Pressing a breaker's test button must pass current only while the breaker is on. This contact joins the button's spring to the neutral contact arm.

- Datum: the front face of an upright wall, and a seat at its top. The wall ends 13.6 mm below the seat.
- A lip at the seat and a peg 8.8 mm below it leave a 0.4 mm slot in front of the wall. A ledge 9.7 mm below the seat juts 0.65 mm from the partition.
- The room is 7.3 mm across, from partition to case.
- The button's spring leg strikes from the front, about 6.4 mm below the seat and 2.9 mm from the partition.
- The arm's tail comes from behind, 18 mm below the seat. Its front edge is 2.7 mm behind the wall face when off and 1.2 mm when on. It lies 2.6 to 3.8 mm from the partition.
- 230 V, under 0.1 A. 500,000 a year.

This part is both conductor and switch, so I make it a single leaf of 0.3 mm phosphor bronze, stamped in a progressive die and nickel-plated. It drops into the slot and needs no fastener.

The upper part is 7.1 mm wide, a broad target for the spring leg. Below it the strip is notched to a 2.7 mm finger. The notch on the partition side leaves a shoulder that rests on the ledge.

The finger steps back 1.75 mm under the end of the wall to reach the arm's tail. With the breaker off, about 0.9 mm of air remains between them. With it on, the tail bends the finger about 0.5 mm.

From the peg to the touching point is 9.2 mm, so the force is at most 3 x 110,000 x 0.0061 x 0.5 / 9.2³ = 1.3 N. At the root of the finger that gives 6 x 1.3 x 8.4 / (2.7 x 0.3²) = 270 MPa, modest for spring-hard bronze.

The part in build123d (millimetres):

```python
"""Test contact. Its finger touches the neutral arm's tail only while the breaker is on, so a trip ends the test whichever end is supplied.
x runs to the front, y up, z toward the partition. The wall's front face is at x = 55.4, the seat at y = 55.1, the partition at z = 3.65."""

from build123d import *

FRONT = 69.3
TEST_CONTACT, TEST_T, TEST_W, TEST_R = [(55.6, 55), (55.6, 41), (53.85, 38.6), (53.85, 36.7)], 0.3, 7.1, 0.6
TEST_NOTCHES = [(35, 45.5, 2.85, TEST_W / 2), (35, 45.5, -TEST_W / 2, 0.15)]  # from y to y and z to z; they leave its finger


def patch(x0, y0, x1, y1):
    with BuildSketch() as sketch:
        with Locations((x0, y0)):
            Rectangle(x1 - x0, y1 - y0, align=Align.MIN)
    return sketch.sketch


def rounded(*corners):
    """A polygon, counter-clockwise; a third number rounds its corner."""
    with BuildSketch() as sketch:
        Polygon(*[c[:2] for c in corners], align=None)
        for x, y, *radius in corners:
            if radius:
                fillet(sketch.vertices().sort_by_distance((x, y, 0))[0], radius[0])
    return sketch.sketch


def band(path, thickness, radius=0.2):
    """A strip or rib seen on edge, with this radius inside its bends."""
    ways = [(Vector(b) - a).normalized() for a, b in zip(path, path[1:])]
    left, right = [], []
    for point, before, after in zip(path, ways[:1] + ways, ways + ways[-1:]):
        mitre = (before + after).rotate(Axis.Z, 90) * thickness / 2 / (1 + before.dot(after))
        turn = before.cross(after).Z
        for edge, side in ((left, 1), (right, -1)):
            corner = mitre * side + point
            edge.append((corner.X, corner.Y, radius + thickness * (turn * side < 0)) if turn else (corner.X, corner.Y))
    return rounded(*right, *left[::-1])


def prism(sketch, z0, z1, taper=0):
    """The sketch from z0 to z1; with a taper it narrows toward z1."""
    solids = []
    for face in sketch.faces():
        with BuildPart() as part:
            extrude(face, abs(z1 - z0), dir=(0, 0, z1 - z0))
            if taper:
                draft(part.faces().filter_by(Plane.XY, reverse=True), Plane.XY, taper if z1 > z0 else -taper)
        solids.append(Pos(0, 0, z0) * part.solid())
    return Part(solids)


def strip(path, thickness, width, radius=0):
    return prism(band(path, thickness, radius), -width / 2, width / 2)


def notch(y0, y1, z0, z1):
    return prism(patch(0, y0, FRONT, y1), z0, z1)


with BuildPart() as part:
    add(strip(TEST_CONTACT, TEST_T, TEST_W, TEST_R))
    add([notch(*sizes) for sizes in TEST_NOTCHES], mode=Mode.SUBTRACT)

result = part.part
```
